- Closes an open bay in the top of a welding cart. There are two bays: from one plate a wire feeder hangs, and the other carries only small things.
- Datum: the middle of the four M5 threads, with y across the rails.
- Frame, welded: two rails with 190 mm clear between them, from y = -90 to y = 100, and M5 threads on 220 x 220, two in each rail.
- Neighbours stand 154 mm to each side.
- Feeder: 14 kg, below the plate, its middle at (-10, 5). It has M6 threads on 80 x 110, and an outlet at (-92, 5) for a torch plug 42 mm across that is fitted from above.
- The cart is rolled over door sills.
- Workshop air, some spatter.
- 600 a year, interchangeable.

Since the plates must be interchangeable, both get the feeder's holes. One blank and one drawing then serve all 600. But in the second bay small things and spatter would drop into the cart through the open 48 mm outlet hole, so there I shut it with a two-piece steel blanking cap, 60 mm across, whose own screw clamps it to the plate. M6 screws with nuts shut the feeder's four screw holes.

The plate is 304 x 240 mm, which leaves 2 mm at each side neighbour and rests on both rails. I laser-cut it from 3 mm S235. With the feeder's 137 N taken at mid-span, the bending moment is 137 x 190 / 4 = 6.5 N m. Across the outlet hole 256 mm of width is left, which gives 17 MPa, so jolts at door sills are covered several times over.

Four 7 mm holes on 220 x 220, under washers 15 mm across, fix it to the rails, and four of 6.6 mm take the feeder's screws. Holes of 5.5 mm would take up only 0.5 mm of error in the threads' pitch, and from rail to rail a welded frame can be 1 mm out, so some plates would not go on; 7 mm takes up 2 mm. The plate can then shift by 1 mm, which still clears its neighbours. The outlet hole is 48 mm, 3 mm clear all round the plug.

Zinc plating with a yellow passivation protects the cut edges too.

The part in CadQuery (millimetres):

```python
"""Deck plate."""

import cadquery as cq

DECK_X, DECK_Y, DECK, DECK_HOLES = 246, 760, (304, 240, 3), (220, 220)
RAIL_HOLE = 7  # for M5 under washers 15 across, it takes up 2 of error in the pitch of the welded frame's threads
FEEDER_AT = (-256, 765)
FEEDER_HOLES = (80, 110)
OUTLET_X = -338
OUTLET_D = 42
CLEAR = {2.5: 2.9, 3: 3.4, 4: 4.5, 5: 5.5, 6: 6.6, 8: 9, 10: 11}

feeder = (FEEDER_AT[0] + DECK_X, FEEDER_AT[1] - DECK_Y, DECK[2])

plate = (
    cq.Workplane("XY")
    .box(*DECK, centered=(True, True, False))
    .edges("|Z")
    .fillet(5)
    .faces(">Z")
    .workplane(origin=(0, 0, DECK[2]))
    .rarray(*DECK_HOLES, 2, 2)
    .hole(RAIL_HOLE)
    .faces(">Z")
    .workplane(origin=feeder)
    .rarray(*FEEDER_HOLES, 2, 2)
    .hole(CLEAR[6])
    .faces(">Z")
    .workplane(origin=feeder)
    .pushPoints([(OUTLET_X - FEEDER_AT[0], 0)])
    .hole(OUTLET_D + 6)  # in the second bay a steel cap shuts it
)

result = plate
```
